A tandem gear pump has two pumping sections, and each needs a body round its gears that joins them to the hoses: 6,000 a year. From the middle of the body, two gears of 60.65 mm turn at x = ±26; they are 55 mm wide, with a 7.2 mm side plate on each face, and the plates need 0.6 mm of float in all. Flat covers close both ends, each sealed by a bought O-ring of 100 x 2.65 mm and located by 8 mm dowels at x = ±68.5, y = 6 that stand 12 mm out, and four M16 bolts pass through on a 90 mm square. The suction hose has an ISO 6162-1 size 38 flange with M12 screws, on the +y side, and the pressure hose a size 32 flange with M10 screws, on the −y side, where oil peaks at 200 bar.

Gears, plates and float add up to 55 + 14.4 + 0.6 = 70 mm, which is the length between the machined joint faces. Ductile iron, sand cast round a core, gives the through pocket and both port pads in one piece.

The pocket is 60.8 mm across each gear, so the tips clear it by 0.075 mm. The side walls are 20.6 mm thick; with 200 bar across the whole pocket, 112.8 mm wide, they would average 55 MPa, and about 63 MPa where the dowel holes cut them.

Each O-ring lies in an oval groove of 35 mm radius round the gear centres. The oval is 324 mm long against the ring's 322, so the ring stays put, and a 2 mm depth squeezes it by 25%.

The outlet pad stands 72.5 mm from the centre and the inlet pad 85.5. The inlet's screw holes are 30 mm deep and partly overlap the tie-bolt holes in x; the extra height leaves about 3 mm of iron between them.

The model, in FreeCAD:

```python
"""Gear housing."""

import FreeCAD as App
import Part
from FreeCAD import Vector

CENTRES = 52
POCKET_D = 60.8
HALF, CORNER_R, LOBE_X, CREASE, CREASE_R = 62, 17, 77, (63, 38), 6
BLEND_R = 2.5
BOLT_PITCH = 90
BOLT_HOLE_D = 17
HOUSING_L, PAD_W, OUTLET_Y = 70, 100, -72.5
INLET_Y = 85.5  # this pad stands higher, so that its screw holes end short of the tie bolts
OUTLET = (32, (58.7, 30.2), (10, 20), (8.5, 24))
INLET = (38, (69.9, 35.7), (12, 27), (10.2, 30))
PORTS = (("outlet", -1, OUTLET_Y, OUTLET), ("inlet", 1, INLET_Y, INLET))
THROAT_W, THROAT_L, PORT_END = 22, 60, 18  # oil ways on both sides of the mesh
MOUTH_CHAMFER = 1
DOWEL_DEPTH = 13
DOWEL_SLIP_D = 8.03
DOWELS = [(side * 68.5, 6) for side in (-1, 1)]  # off the centre line, so that no casting fits with inlet and outlet swapped
RING_R = 35
RING_GROOVE_W = 3.6
RING_GROOVE_DEPTH = 2

BOTTOM = -HOUSING_L / 2
UP = Vector(0, 0, 1)


def upright_edges(shape, chosen):
    """The edges along z whose place (x, y) is chosen."""
    return [e for e in shape.Edges
            if abs(e.CenterOfMass.z) < 0.1 and chosen(e.CenterOfMass.x, e.CenterOfMass.y)]


def slot(centres, radius):
    """A slot face along x, centred on the origin."""
    x = centres / 2
    a, b = Vector(-x, -radius, 0), Vector(x, -radius, 0)
    c, d = Vector(x, radius, 0), Vector(-x, radius, 0)
    return Part.Face(Part.Wire([
        Part.makeLine(a, b),
        Part.Arc(b, Vector(x + radius, 0, 0), c).toShape(),
        Part.makeLine(c, d),
        Part.Arc(d, Vector(-x - radius, 0, 0), a).toShape(),
    ]))


def outline():
    """The stack's section: four bolt corners, and a lobe round each gear."""
    x, y = CREASE
    right = [Vector(x, -y, BOTTOM), Vector(HALF, -HALF, BOTTOM)]
    left = [Vector(-HALF, -HALF, BOTTOM), Vector(-x, -y, BOTTOM)]
    top = [Vector(-x, y, BOTTOM), Vector(-HALF, HALF, BOTTOM), Vector(HALF, HALF, BOTTOM), Vector(x, y, BOTTOM)]
    edges = Part.makePolygon(right + left).Edges
    edges.append(Part.Arc(left[-1], Vector(-LOBE_X, 0, BOTTOM), top[0]).toShape())
    edges += Part.makePolygon(top).Edges
    edges.append(Part.Arc(top[-1], Vector(LOBE_X, 0, BOTTOM), right[0]).toShape())
    body = Part.Face(Part.Wire(edges)).extrude(UP * HOUSING_L)
    body = body.makeFillet(CREASE_R, upright_edges(body, lambda px, py: abs(abs(py) - y) < 0.1))
    return body.makeFillet(CORNER_R, upright_edges(body, lambda px, py: abs(py) > HALF - 0.1))


def housing_outline():
    pads = Part.makeBox(PAD_W, INLET_Y - OUTLET_Y, HOUSING_L, Vector(-PAD_W / 2, OUTLET_Y, BOTTOM))
    body = outline().fuse(pads).removeSplitter()
    return body.makeFillet(
        BLEND_R, upright_edges(body, lambda x, y: abs(abs(x) - PAD_W / 2) < 0.1 and abs(y) < HALF))


def pocket():
    """The figure-eight gear pocket with its two throats."""
    gears = [Part.makeCylinder(POCKET_D / 2, HOUSING_L, Vector(x, 0, BOTTOM)) for x in (-CENTRES / 2, CENTRES / 2)]
    throats = slot(THROAT_L - THROAT_W, THROAT_W / 2).rotated(Vector(), UP, 90)
    throats = throats.translated(Vector(0, 0, BOTTOM)).extrude(UP * HOUSING_L)
    return gears[0].multiFuse([gears[1], throats]).removeSplitter()


def ring_line(offset=0):
    """The joint ring's oval, or a line beside it."""
    return slot(CENTRES, RING_R + offset)


housing = housing_outline().cut(pocket())

for x in (-BOLT_PITCH / 2, BOLT_PITCH / 2):
    for y in (-BOLT_PITCH / 2, BOLT_PITCH / 2):
        housing = housing.cut(Part.makeCylinder(BOLT_HOLE_D / 2, HOUSING_L, Vector(x, y, BOTTOM)))

for side in (1, -1):
    joint = side * HOUSING_L / 2
    for x, y in DOWELS:
        housing = housing.cut(
            Part.makeCylinder(DOWEL_SLIP_D / 2, DOWEL_DEPTH, Vector(x, y, joint), UP * -side))
    groove = ring_line(RING_GROOVE_W / 2).cut(ring_line(-RING_GROOVE_W / 2))
    groove = groove.translated(Vector(0, 0, joint))
    housing = housing.cut(groove.extrude(UP * (-side * RING_GROOVE_DEPTH)))

for _, side, y, (bore, pattern, (thread, depth), (core, core_depth)) in PORTS:
    inward = Vector(0, -side, 0)
    housing = housing.cut(Part.makeCylinder(bore / 2, abs(y) - PORT_END, Vector(0, y, 0), inward))
    for x in (-pattern[0] / 2, pattern[0] / 2):
        for z in (-pattern[1] / 2, pattern[1] / 2):
            mouth = Vector(x, y, z)
            housing = housing.cut(Part.makeCylinder(thread / 2, depth, mouth, inward))
            housing = housing.cut(
                Part.makeCone((thread + MOUTH_CHAMFER) / 2, thread / 2, MOUTH_CHAMFER / 2, mouth, inward))
            housing = housing.cut(Part.makeCylinder(core / 2, core_depth, mouth, inward))

result = housing.removeSplitter()
Part.show(result)
```
